- Three nested compression springs balance a robot's arm. This part presses on all three as a rod pulls it through their can.
- Rod: 36 mm, its end threaded M36 × 2 over 64 mm. An 18 mm lock nut shares that thread on the spring side, tightened to 600 N m with thread locker.
- Springs, outside / inside diameter: 240 / 194, 185 / 149 and 140 / 112 mm. They must stay centred and not rub on each other. The inner one is 725 mm long when free, and 277 mm at full stroke.
- Can: bore 256 mm at its narrowest along the stroke. With the arm upright its floor, which has an 18 mm corner radius, is 8 mm behind the rod's end.
- Load: 19 to 32.5 kN in all, over a 183 mm stroke, at every arm movement.
- Dry inside the can, with breathers.
- Quantity: 1,500 a year.

Everything here is round about the rod, so it is turned from a sawn slug of C45 bar and blackened.

The front is a stair. Steps of 192, 147 and 110 mm enter the three springs with 2 mm of play on diameter, and each spring stands on the ledge outside its step. The rim is 244 mm, which covers the outer spring and stays 6 mm clear of the bore, and nearly 3 mm clear of the rounded corner at the floor.

The steps centre only the springs' ends, and that isn't enough for the inner spring. Between flat seats a steel spring is sure to stay straight up to a free length of 5.26 mean diameters, here 5.26 × 126 = 663 mm. At 725 mm it buckles once it is squeezed by about 350 mm, and full stroke squeezes it by 448, so it bows and rubs on the middle spring. A free length of 650 mm is within the limit, so the springs' designer is asked to shorten the inner one to that, with the same wire and turns. At its 14.5 N/mm that takes 1.1 kN off the load, which the arm's motor makes up: on the arm's 200 mm crank it is at most 1,100 × 0.2 = 220 N m, under 4% of the 6,300 N m for which the geared motor is rated. The shorter spring keeps its diameters, so it fits the same 110 mm step and the ledge round it.

The middle is 40 mm thick and threaded right through, so the rod's end finishes flush with the back and leaves the 8 mm to the floor free. The remaining 24 mm of the rod's thread takes the lock nut, which jams against the flat front. The thread is sized for the brief's 32.5 kN, of which the shorter spring leaves 31.4 kN. At 32.5 kN the springs put 32,500 / (π × 36 × 40 / 2) = 14 MPa of shear on the piston's thread. The lock nut pushes the same way with about 600 / (0.2 × 0.036) = 83,000 N, which adds 37 MPa. Of these 51 MPa the stroke swings only 6, which is low enough for endless cycling.

The model, in FreeCAD:

```python
"""Piston."""

import FreeCAD as App
import Part
from FreeCAD import Vector

LEAD_IN = 0.5  # chamfer on turned ends and bores

ROD_D = 36
PISTON_H = 40

# steps of (diameter, from, to)
outer = [(244, 0, 22), (192, 22, 28), (147, 28, 34), (110, 34, PISTON_H)]
inner = [(ROD_D + 1, 0, 1), (ROD_D, 1, PISTON_H - 1), (ROD_D + 1, PISTON_H - 1, PISTON_H)]


def stepped(steps, inside=False):
    """The (radius, z) line of turned steps, with a lead-in on each edge that stands out."""
    way, line = -1 if inside else 1, []
    for k, (d, z0, z1) in enumerate(steps):
        rises = [way * (d - steps[n][0]) / 2 if 0 <= n < len(steps) else 9 for n in (k - 1, k + 1)]
        line += [(d / 2 - way * LEAD_IN, z0), (d / 2, z0 + LEAD_IN)] if rises[0] > 0.8 else [(d / 2, z0)]
        line += [(d / 2, z1 - LEAD_IN), (d / 2 - way * LEAD_IN, z1)] if rises[1] > 0.8 else [(d / 2, z1)]
    return line


def turned(profile):
    """Revolves a profile of (radius, z) about the z axis."""
    points = [Vector(r, 0, z) for r, z in profile]
    face = Part.Face(Part.makePolygon(points + points[:1]))
    return face.revolve(Vector(0, 0, 0), Vector(0, 0, 1), 360)


result = turned(stepped(outer) + stepped(inner, True)[::-1])
Part.show(result)
```
